A lead battery of 29 kg must stay put while its machine drives over rubble or hangs from a crane.

- Battery: 307 long, 215 high, 169 wide, standing on a flat steel deck. Its poles are 115 either side of the middle lengthwise and 55 off the centreline.
- The hold-down passes over it lengthwise, along the centreline.
- The deck has an M6 thread beyond each end, 172.5 from the battery's middle.
- Sideways the battery is held between a rail 30 high and the machine's side plate, 0.5 clear of each.
- A rubber strip, 287 long, 40 wide and 3 thick, goes between hold-down and battery. It should be squeezed by a fifth.
- Jolts: 2 g upward.
- Battery acid mist and damp are possible.
- The battery is changed every few years with hand tools.
- 300 a year.

The hold-down is a band of S235, 2 mm thick and 40 wide, bent into a bridge with two feet and stiffened by a flat bar along its top. It matches the rubber strip's width and passes beside the poles. Laser cutting, four bends and the bar's welds need no tooling of their own; the feet are bent first. It is zinc plated against damp. Acid mist eats zinc, so plating alone would not withstand it: over the zinc goes an epoxy powder coat, about 0.08 mm thick. Under the feet the coat lifts the bridge by as much as it adds beneath the bridge, so the gap over the battery stays as it is.

The underside of the bridge is 217.4 above the deck. That leaves 2.4 mm over the battery, a fifth less than the rubber's 3 mm. Solid rubber, with a modulus of about 4 MPa, would need 0.2 x 4 x 40 x 287, or about 9 kN, to give that much, while the feet yield at about 300 N a leg: the bridge would bow and its feet would bend. So the strip's designer is asked for soft cellular rubber that gives by a quarter at no more than 0.035 MPa. That is at most 400 N, or 200 N a leg, and a jolt's pull does not add to it, for it first takes the battery's load off the deck. Even so the 2 mm band alone would bow, and squeeze the strip by the full fifth only near the legs. So a flat bar, 25 x 5 and 300 long, is welded on edge along the top of the bridge before plating; under the same 400 N the bridge bows by about 0.05 mm, against the strip's squeeze of 0.6 mm. The legs clear the battery's ends by 0.4 mm, or 0.3 mm once coated, and so stop it from sliding lengthwise.

Each foot has a 6.6 mm hole for its M6 screw, 6.4 mm once coated. With the hold-down's own 0.8 kg, a 2 g jolt pulls 292 N in each leg, 17.6 mm from the screw. That bends the foot with 5.1 N m, or about 231 MPa across the hole against a yield of 235, without counting the support of the screw's head.

CAD program (CadQuery, mm):

```python
"""Battery strap, zinc plated and epoxy powder coated once its bar is welded on."""

import cadquery as cq

CLEAR = {3: 3.4, 5: 5.5, 6: 6.6, 8: 9, 10: 11, 12: 13, 16: 17}
BATTERY = (169, 307, 215)
STRAP_W, STRAP_T, STRAP_FOOT, STRAP_PAD = 40, 2, 28, 3
STRAP_HOLE = BATTERY[1] / 2 + 19
STRAP_BAR = (5, 300, 25)                      # thickness, length, height; it keeps the bridge from bowing

inner = BATTERY[1] / 2 + 0.4                  # faces of the upright legs
outer = inner + STRAP_T
end = inner + STRAP_T / 2 + STRAP_FOOT
top = BATTERY[2] + 0.8 * STRAP_PAD + STRAP_T

half = [(inner, top - STRAP_T), (inner, 0), (end, 0), (end, STRAP_T), (outer, STRAP_T), (outer, top)]
section = half + [(-y, z) for y, z in reversed(half)]


def at_bend(edge):
    return abs(edge.Center().y) < end - 1


strap = cq.Workplane("YZ").polyline(section).close().extrude(STRAP_W / 2, both=True)

# inside, then outside of the bends
strap = strap.edges("|X").edges("not(<Z or >Z)").filter(at_bend).fillet(STRAP_T)
strap = strap.edges("|X").edges("<Z or >Z").filter(at_bend).fillet(2 * STRAP_T)

holes = (
    cq.Workplane("XY")
    .pushPoints([(0, -STRAP_HOLE), (0, STRAP_HOLE)])
    .circle(CLEAR[6] / 2)
    .extrude(STRAP_T)
)
bar = (
    cq.Workplane("XY", origin=(0, 0, top))
    .box(*STRAP_BAR, centered=(True, True, False))   # welded on edge along the bridge
)

result = strap.cut(holes).union(bar)
```
